The hub is the hollow spindle of a rotary table and joins the tool flange to a worm wheel. Heights start at the underside of the lower bearing, which has a 17 mm bore and fills 0 to 5. A bronze wheel with a 17.5 mm bore is bonded on from below and fills 9 to 20; its 2 × 2 × 8 key stands 0.8 mm proud of the seat. Two main bearings, 25 mm bore and 28.8 mm over the inner rings, fill 22 to 36. Their inner rings are clamped from above by the flange, whose spigot comes down to 33.5 inside the upper bearing. The flange brings six M3 screws on an 18.5 mm circle and needs one 2.5 mm dowel for its angle. Tubes need an 11 mm passage. The hub passes on 0.3 N m and shares a side load of 86 N acting at height 78. 1,000 are made a year.

A 25 mm journal has to hold the passage and the flange's threads. With a 13 mm bore and M3 threads on 18.5 mm, 1.25 mm of wall is left inside the threads and 1.7 outside, so the bore can't grow much.

I turn the hub from 303 stainless, which cuts cleanly and resists rust without a coating on the seats. The two bearing journals and the wheel's seat are then ground in one holding, so that the wheel runs true to the bearings.

A collar of 28.5 mm, from 20 to 22, does two jobs: the main bearings clamp down onto it, and the wheel's boss stops against it from below. The top ends at 32.9, 0.6 short of the flange's spigot, so the clamping force reaches the bearings. The keyway is 1.2 mm deep and leaves 1.0 over the bore. At 0.3 N m the key would carry 0.3 / 0.0087 = 34 N.

The model, in build123d:

```python
"""Hub. Its lower end lies on z = 0."""

from build123d import *

PITCH = {2: 0.4, 2.5: 0.45, 3: 0.5, 4: 0.7, 6: 1}
TAP_DRILL = {2: 1.6, 2.5: 2.05, 3: 2.5, 4: 3.3, 6: 5.2}  # the M6 core also clears an M5 bolt
LEAD_IN = 0.3  # chamfer on seats, spigots and shaft ends
PRESS = 0.02  # a dowel's hole is reamed so much under
DOWEL_D = 2.5
MAIN_BEARING = (25, 37, 7, 28.8)  # 71805, angular contact; the pair comes ground to 100 N of preload when clamped back to back
LOWER_BEARING = (17, 26, 5, 19.9)  # 6803
SEAT_BOND = 0.02
SLIP = 0.01  # g6 journals and pilots
BODY_H = 30
AXIS_Z = BODY_H / 2  # worm and motor
LOWER_Z = 3
CHAMBER_Z = LOWER_Z + LOWER_BEARING[2]
RING_H = 9.9
RING_NIP = 0.6  # its foot stays off the body, so that its screws clamp the outer rings of any matched pair to ISO 492
RING_Z = BODY_H + RING_NIP
RING_LIP_H = 1.5
UPPER_MAIN_Z = RING_Z + RING_H - RING_LIP_H - MAIN_BEARING[2]
LOWER_MAIN_Z = UPPER_MAIN_Z - MAIN_BEARING[2]
FLANGE_GAP = 0.5
FLANGE_Z = RING_Z + RING_H + FLANGE_GAP
THROUGH_D = 13
HUB_PCD, HUB_SCREWS, HUB_SCREW_ANGLE = 18.5, 6, 30
HUB_THREAD = 3
HUB_TAPPED = 5.5
ABUTMENT_D = 28.5  # bears on the inner rings
BOSS_H = FLANGE_GAP + RING_LIP_H
SPIGOT_H = 2.5  # the flange centres in the upper bearing
SPIGOT_NIP = 0.6  # it stays off the hub, so that its screws clamp the inner rings at any width
DOWEL_IN_HUB = 3
WHEEL_FACE = 6
WHEEL_BORE = 17.5
HUB_TOP_Z = FLANGE_Z - BOSS_H - SPIGOT_H - SPIGOT_NIP
COLLAR_H = 2
COLLAR_Z = LOWER_MAIN_Z - COLLAR_H
WHEEL_SEAT_Z = CHAMBER_Z + 2
KEY_W = 2
KEY_L = 8
KEY_IN_HUB = 1.2
KEY_Z = (AXIS_Z - WHEEL_FACE / 2 + COLLAR_Z) / 2
KEY_FLOOR_R = (WHEEL_BORE - SEAT_BOND) / 2 - KEY_IN_HUB
HANGING = (Align.CENTER, Align.CENTER, Align.MAX)


def chamfered(corners):
    """An outline of (radius, z) from corners (diameter, z) or (diameter, z, chamfer)."""
    points = [Vector(c[0] / 2, c[1]) for c in corners]
    outline = []
    for k, (corner, p) in enumerate(zip(corners, points)):
        beside = (points[k - 1], points[(k + 1) % len(points)])
        outline += [p + (q - p).normalized() * corner[2] for q in beside] if len(corner) > 2 else [p]
    return [(p.X, p.Y) for p in outline]


def half_section(corners):
    """The sketch that a turned piece is revolved from."""
    with BuildSketch(Plane.XZ) as section:
        with BuildLine():
            Polyline(chamfered(corners), close=True)
        make_face()
    return section.sketch


def drilled_depth(thread, depth):
    return depth + 1.5 * PITCH[thread] + 0.1


def tapped_hole(thread, depth):
    CounterBoreHole(TAP_DRILL[thread] / 2, thread / 2, depth, drilled_depth(thread, depth))


def bore(diameter, depth, lead_in=0):
    """A flat-bottomed bore, sunk from the current locations."""
    Cylinder(diameter / 2, depth, align=HANGING, mode=Mode.SUBTRACT)
    if lead_in:
        Cone(diameter / 2, diameter / 2 + lead_in, lead_in, align=HANGING, mode=Mode.SUBTRACT)


def dowel_hole(diameter, depth):
    """Reamed to depth, with the drilled end below it."""
    bore(diameter, depth)
    bore(DOWEL_D - 0.1, depth + 0.5)


foot_d, wheel_d, journal_d = LOWER_BEARING[0] - SLIP, WHEEL_BORE - SEAT_BOND, MAIN_BEARING[0] - SLIP
step, collar, top = WHEEL_SEAT_Z - LOWER_Z, COLLAR_Z - LOWER_Z, HUB_TOP_Z - LOWER_Z
with BuildPart() as hub:
    revolve(half_section([(THROUGH_D, 0, LEAD_IN), (foot_d, 0, LEAD_IN), (foot_d, step), (wheel_d, step + 1), (wheel_d, collar),
                          (ABUTMENT_D, collar, LEAD_IN), (ABUTMENT_D, collar + COLLAR_H), (journal_d, collar + COLLAR_H),
                          (journal_d, top, LEAD_IN), (THROUGH_D, top, LEAD_IN)]), Axis.Z)
    with Locations((0, 0, top)):
        with PolarLocations(HUB_PCD / 2, HUB_SCREWS, HUB_SCREW_ANGLE):
            tapped_hole(HUB_THREAD, HUB_TAPPED)
        with Locations((HUB_PCD / 2, 0)):
            dowel_hole(DOWEL_D - PRESS, DOWEL_IN_HUB)
    with BuildSketch(Plane.YZ.offset(KEY_FLOOR_R)):
        with Locations((0, KEY_Z - LOWER_Z)):
            SlotOverall(KEY_L, KEY_W, rotation=90)
    extrude(amount=KEY_W, mode=Mode.SUBTRACT)

result = hub.part
```
